When a folding ramp is opened, the ends of its side rails meet and stop the hinge, and this piece forms the face that takes the blow. It covers the top 15 mm of a hollow aluminium rail whose top is a half round of 15 mm radius; the wall behind it is 6 mm thick at the crown and 3 mm at the sides, about 200 mm² in all. Just below those 15 mm the rail is cut back on a slant for the hinge. An identical face presses against it with up to 8.1 kN, outdoors, and the hinge geometry allows 3 mm in front of the sawn rail. Eight go into each ramp, 32,000 a year.

The piece is a half disc of 15 mm radius, so it follows the rail's outline and stops where the slant begins. Two of them meet back to back, each with rail wall behind it, so the force passes straight through as compression: 8,100 / 200 = 41 MPa. The plate hardly bends and only has to spread the contact and close the hollow, for which the 3 mm available is enough.

I choose 6061-T6 aluminium, which welds to the rail and needs no coating. At 32,000 a year the cap is blanked from strip in one stroke and tumbled. The two corners at the straight edge have a radius of 1.5 mm, which suits the die and leaves no sharp point beside the hinge.

CAD program (CadQuery, mm):

```python
"""Stop cap."""

import cadquery as cq

RAIL_T = 30
NOSE_R = RAIL_T / 2
CAP_T = 3
CAP_R = 1.5

result = (
    cq.Workplane("XY")
    .moveTo(NOSE_R, -NOSE_R)
    .threePointArc((0, 0), (NOSE_R, NOSE_R))
    .close()
    .extrude(CAP_T)
    .edges("|Z")
    .fillet(CAP_R)
)
```
